A laser pointer, 22 mm in diameter, lies in a tube on a robot's panning head. Your piece sits on the pointer just outside the tube and does two jobs: it carries a camera, and it stops the pointer from sliding back through the tube.

Datum: the pointer's axis, seen along it. The tube's end is 27 mm across. The camera is a board 32 mm square, 18 g, with four M2 threaded posts on a 28 mm square. It must look parallel to the pointer, hang below it with at least 5 mm between board and pointer, and not stick out past your piece. Its lead, 1.6 mm thick, runs back along one side of the tube. Nothing may reach more than 60 mm below the axis. The camera's radio sender faces your piece. The pointer belongs to the customer and must come off unmarked.

Needed: five a year.

The board sets the size. I hang it 33 mm below the axis, which leaves 6 mm to the pointer. A disc of 70 mm, centred 19 mm below the axis, then just covers the board, whose lower corners lie 34 mm from the disc's centre. It ends 54 mm down.

Four millimetres of clear acrylic is stiff enough for 18 g and lets the sender's signal through. The laser cuts the outline and the 22.2 mm hole for the pointer. The disc is bonded there with silicone, which peels off later, and its flat face meets the tube's end as the stop.

Four 2.4 mm holes on the 28 mm square take the camera's screws. A fifth, 14.6 mm to one side of the axis, leads the cable past the tube's 13.5 mm radius. These five are drilled.

CAD program (build123d, mm):

```python
"""Camera disc."""

import math
from typing import NamedTuple
from build123d import *

CLEAR = {2: 2.4, 3: 3.4, 4: 4.5, 8: 8.5}
SINK = {3: 6.8, 4: 9.1}  # for ISO 10642 heads
DRILL_POINT = 118
LASER_D = 22
DISC_D = 70
DISC = 4
DISC_DROP = 19
CAMERA_DROP = 33
RUN_D = 27
CAMERA_HOLES = [(x, y) for x in (-14, 14) for y in (-14, 14)]  # 32 mm camera board


def spot(frame, x=0, y=0, z=0):
    return (frame * Pos(x, y, z)).position


DOWN = (0, 0, -1)


class Drilling(NamedTuple):
    """A hole of diameter d and full depth; tapped to thread depth if tap is given, countersunk to sink, reamed to ream."""

    at: tuple
    along: tuple
    d: float
    depth: float
    tap: int = 0
    thread: float = 0
    sink: float = 0
    point: float = DRILL_POINT
    ream: float = 0


def clearance(at, along, m, depth, sunk=False):
    return Drilling(tuple(at), tuple(along), CLEAR[m], depth + 0.5, sink=SINK[m] if sunk else 0)


def drill(holes):
    """Cuts the holes from the part that is being built."""
    cutters = []
    for hole in holes:
        r, axis = (hole.ream or hole.d) / 2, Plane(origin=hole.at, z_dir=hole.along)
        mouth = max(hole.tap / 2, r)
        profile = [(0, 0), (hole.sink / 2, 0), (mouth, hole.sink / 2 - mouth)] if hole.sink else [(0, 0), (mouth, 0)]
        profile += [(mouth, hole.thread), (r, hole.thread)] if hole.tap else []
        profile += [(r, hole.depth), (0, hole.depth + r / math.tan(math.radians(hole.point / 2)))]
        cutters.append(axis.location * Solid.revolve(Face(Wire.make_polygon([(x, 0, z) for x, z in profile])), 360, Axis.Z))
    for cutter in cutters:
        add(cutter, mode=Mode.SUBTRACT)


CAMERA_SEAT, LEAD_Y = Pos(0, -CAMERA_DROP), RUN_D / 2 + 1.1
DISC_HOLES = [clearance(spot(CAMERA_SEAT, x, y, DISC), DOWN, 2, DISC) for x, y in CAMERA_HOLES]
DISC_HOLES += [clearance((LEAD_Y, 0, DISC), DOWN, 2, DISC)]  # for the camera's lead

with BuildPart() as disc:
    with BuildSketch():
        with Locations((0, -DISC_DROP)):
            Circle(DISC_D / 2)
        Circle(LASER_D / 2 + 0.1, mode=Mode.SUBTRACT)
    extrude(amount=DISC)
    drill(DISC_HOLES)

result = disc.part
```
